Three rings in a pipette's mechanical counter show one decimal place each. Every full turn of a ring must move the next place on by a tenth. Heights are from the ring's underside.

- Axle: 2 mm; the ring idles on it.
- Another ring stands on it at 5.0 mm and may have a small stub, up to 0.5 mm, underneath at radius 2.6 mm.
- Pinions run on a pin 7.0 mm from the axle: eight teeth, module 0.5, profile shift +0.3, 5.1 mm across the tips.
- The driving pinion's teeth reach up to 1.05 mm.
- The driven pinion has four teeth from 2.75 to 3.95 mm and all eight from there to 6.05 mm. Between carries it must be blocked.
- Window: its inner face is 6.4 mm from the axle; ten places must be marked.
- Steam at 121 °C, no grease.
- 150,000 a year.

Two pinion teeth per carry and ten places make a 20-tooth gear. Module 0.5 with a shift of −0.3 matches the pinion at 7.0 mm. Teeth this small are moulded, in PPSU for the steam.

The gear fills the lowest 1.2 mm. Above it a smooth drum, 10.6 mm across, runs up to 3.8 mm, 1.1 mm behind the window, with ten tick grooves. The grooves are all alike and alone would show no digit, so 0 to 9, 1.2 mm high, are pad-printed on the drum between 1.3 and 2.5 mm, each beside its groove, before the ring is fitted. The ink is a white two-part epoxy, baked on to stand the steam, and the PPSU is black; the ink's hold on it is still to be proved in the autoclave. Higher up, the notch would cut into a figure, and the driven pinion's teeth, from 2.75 mm, would rub the ink off. Two of the driven pinion's four lower teeth lie against this drum, so it cannot turn.

At one place a notch opens the drum's top, and two teeth above it, up to 4.9 mm, turn the pinion by two teeth: a tenth for the next ring. This must happen between 9 and 0. Seen from above, the pinions' pin stands 126° anticlockwise from the window, or 3.5 places, and the ring turns anticlockwise as the count rises. So the figures rise clockwise, with the 6 under the notch (9.5 − 3.5).

A hub 3.6 mm across reaches 5.0 mm and carries the ring above. Round it a groove, down to 4.4 mm and out to radius 3.4 mm, gives that ring's stub room.

Six 1.4 mm holes take out the thick middle, which would otherwise sink. The bore is 2.1 mm, free on the axle.

The model, in FreeCAD:

```python
"""Digit ring."""

import FreeCAD as App
import Part
from FreeCAD import Vector
from math import acos, cos, pi, radians, sin, tan

DRAFT = 0.6
SLOPE = tan(radians(DRAFT))
GATE_ROOM = 0.6
PLAY = 0.2  # across a running fit
SEAM = 0.1
MODULE = 0.5
GEAR_TEETH = 20
SHIFT = 0.3
BACKLASH = 0.06
PRESSURE = radians(20)
DIGITS = 10  # places on a ring
RING_PITCH = 5
DRUM_D = 10.6
DRUM_L = 2.6
TOOTH_L = 1.2
CORING_R = 2.6
CORING_D = 1.4
AXLE_D = 2
AXLE_BORE = 2.1
Z = Vector(0, 0, 1)


def post(d, start, end, *places, taper=DRAFT):
    """Round bosses or holes, d across at the start and narrowing toward the end."""
    length = abs(end - start)
    direction = Vector(0, 0, end - start)
    posts = []
    for x, y in places or [(0, 0)]:
        base = Vector(x, y, start)
        if taper:
            posts.append(Part.makeCone(d / 2, d / 2 - length * tan(radians(taper)), length, base, direction))
        else:
            posts.append(Part.makeCylinder(d / 2, length, base, direction))
    return Part.makeCompound(posts)


def teeth(count, which, shift, tip_d, module=MODULE):
    """A root circle with involute teeth at the numbered places; a gap lies on +x."""
    pitch = module * count / 2
    base, root, tip = pitch * cos(PRESSURE), pitch + (shift - 1.25) * module, tip_d / 2

    def flank(r, side, k):
        a = acos(min(base / r, 1))
        half = (module * (pi / 2 + 2 * shift * tan(PRESSURE)) - BACKLASH) / (2 * pitch) + tan(PRESSURE) - PRESSURE - tan(a) + a
        angle = (k + 0.5) * 2 * pi / count + side * half
        return Vector(r * cos(angle), r * sin(angle), 0)

    middle = (base + tip) / 2
    outline = []
    for k, following in zip(which, [*which[1:], which[0] + count]):
        between = (k + following + 1) * pi / count
        outline += [
            Part.LineSegment(flank(root, -1, k), flank(base, -1, k)),
            Part.Arc(flank(base, -1, k), flank(middle, -1, k), flank(tip, -1, k)),
            Part.LineSegment(flank(tip, -1, k), flank(tip, 1, k)),
            Part.Arc(flank(tip, 1, k), flank(middle, 1, k), flank(base, 1, k)),
            Part.LineSegment(flank(base, 1, k), flank(root, 1, k)),
            Part.Arc(flank(root, 1, k), Vector(root * cos(between), root * sin(between), 0), flank(root, -1, following)),
        ]
    return Part.Face(Part.Wire([curve.toShape() for curve in outline]))


def drum(*carries):
    """A counter ring's drum with its ticks. At each of the angles, two teeth and a notch move the next pinion on."""
    top = TOOTH_L + DRUM_L
    body = post(DRUM_D, TOOTH_L, top)
    for angle in carries:
        floor = Vector(0, 0, top - TOOTH_L)
        pair = teeth(GEAR_TEETH, (-1, 0), -SHIFT, DRUM_D - 3 * SLOPE * DRUM_L)
        pair = pair.translated(floor).extrude(Z * (2 * TOOTH_L - SEAM))
        corners = [Vector(0, 0, 0), Vector(8, -8 * tan(pi / GEAR_TEETH), 0), Vector(8, 8 * tan(pi / GEAR_TEETH), 0), Vector(0, 0, 0)]
        notch = Part.Face(Part.makePolygon(corners)).translated(floor).extrude(Z * TOOTH_L)
        body = body.cut(notch.rotated(Vector(), Z, angle))
        body = body.fuse(pair.rotated(Vector(), Z, angle)).removeSplitter()
    body = body.cut(post(2 * CORING_R + CORING_D + PLAY, RING_PITCH - GATE_ROOM, RING_PITCH, taper=0))  # the next ring's gate runs in this
    body = body.fuse(post(AXLE_D + 1.6, top, RING_PITCH, taper=0)).removeSplitter()
    tick = Part.makeBox(0.3, 0.25, DRUM_L, Vector(DRUM_D / 2 - 0.15, -0.125, TOOTH_L))
    return body.cut([tick.rotated(Vector(), Z, k * 360 / DIGITS) for k in range(DIGITS)])


ring = teeth(GEAR_TEETH, range(GEAR_TEETH), -SHIFT, DRUM_D).extrude(Z * TOOTH_L)
ring = ring.fuse(drum(0)).removeSplitter()
ring = ring.cut(post(AXLE_BORE, 0, RING_PITCH, taper=0))
coring = [App.Rotation(Z, k * 60).multVec(Vector(CORING_R, 0, 0)) for k in range(6)]
ring = ring.cut(post(CORING_D, RING_PITCH, 0, *[(place.x, place.y) for place in coring]))

# Printed after moulding: 0 to 9 beside the ticks, 1.3 to 2.5 up, rising clockwise from above, with 6 under the notch
result = ring.removeSplitter()
Part.show(result)
```
